- Top piece of the column that carries a robot arm. It joins the column to the head plate, whose upper face must stay flat after the column is complete.
- Below: a square hollow column, 160 mm outside, 10 mm wall, 20 mm outer corner radius. It can be cut shorter to suit.
- Above: a plate 188 mm square with a 100 mm hole for cables. Four M12 screws, at ±81 mm in both directions from the axis, stick out 1.5 mm below it.
- The plate is machined together with this part, before both go on the column.
- Worst bending moment 1,534 N m, in any direction; about 130 kg rests on top.
- Inside a dry cabinet.
- 200 a year.

The seat stays flat only if the last weld is kept away from it. So the head plate gets a short length of column of its own, is machined with it, and the seam to the column lies 60 mm lower, where its heat no longer pulls on the seat.

I saw it from the same 160 × 160 × 10 mm S235 section as the column, so walls and corners line up. Its rounded corners also leave the four M12 screws free, by nearly 4 mm.

The lower outer edge is bevelled by 7 mm. That leaves a 3 mm land for the root and lets a butt weld be made from outside, as nobody can reach inside. Counting only 7 mm of weld, the section modulus across the diagonal is 148,000 mm³, and 1,534 N m gives 10 MPa. The upper end stays square against the plate.

CAD program (FreeCAD, mm):

```python
"""Column neck. Bevelled for its butt weld, which lies too far from the head to warp the seat; the station is levelled on that seat."""

import math

import FreeCAD as App
import Part
from FreeCAD import Vector

COLUMN_W = 160
COLUMN_WALL = 10
NECK_L, NECK_BEVEL = 60, 7  # the column's top length, which is milled with the head before it is welded on


def rounded_rectangle(w, h, r):
    """Face in XY, centred on the origin."""
    x, y = w / 2, h / 2
    d = r * (1 - math.sqrt(0.5))  # from the sharp corner's sides to the middle of the arc
    edges = [
        Part.LineSegment(Vector(-x + r, -y, 0), Vector(x - r, -y, 0)),
        Part.Arc(Vector(x - r, -y, 0), Vector(x - d, -y + d, 0), Vector(x, -y + r, 0)),
        Part.LineSegment(Vector(x, -y + r, 0), Vector(x, y - r, 0)),
        Part.Arc(Vector(x, y - r, 0), Vector(x - d, y - d, 0), Vector(x - r, y, 0)),
        Part.LineSegment(Vector(x - r, y, 0), Vector(-x + r, y, 0)),
        Part.Arc(Vector(-x + r, y, 0), Vector(-x + d, y - d, 0), Vector(-x, y - r, 0)),
        Part.LineSegment(Vector(-x, y - r, 0), Vector(-x, -y + r, 0)),
        Part.Arc(Vector(-x, -y + r, 0), Vector(-x + d, -y + d, 0), Vector(-x + r, -y, 0)),
    ]
    return Part.Face(Part.Wire([e.toShape() for e in edges]))


def box_tube(w, h, wall):
    """EN 10219 hollow section across z."""
    outer = rounded_rectangle(w, h, 2 * wall)
    inner = rounded_rectangle(w - 2 * wall, h - 2 * wall, wall)
    return outer.cut(inner).Faces[0]


neck = box_tube(COLUMN_W, COLUMN_W, COLUMN_WALL).extrude(Vector(0, 0, NECK_L))
bottom = min(neck.Faces, key=lambda f: f.CenterOfMass.z)
neck = neck.makeChamfer(NECK_BEVEL, bottom.OuterWire.Edges)

result = neck
Part.show(result)
```
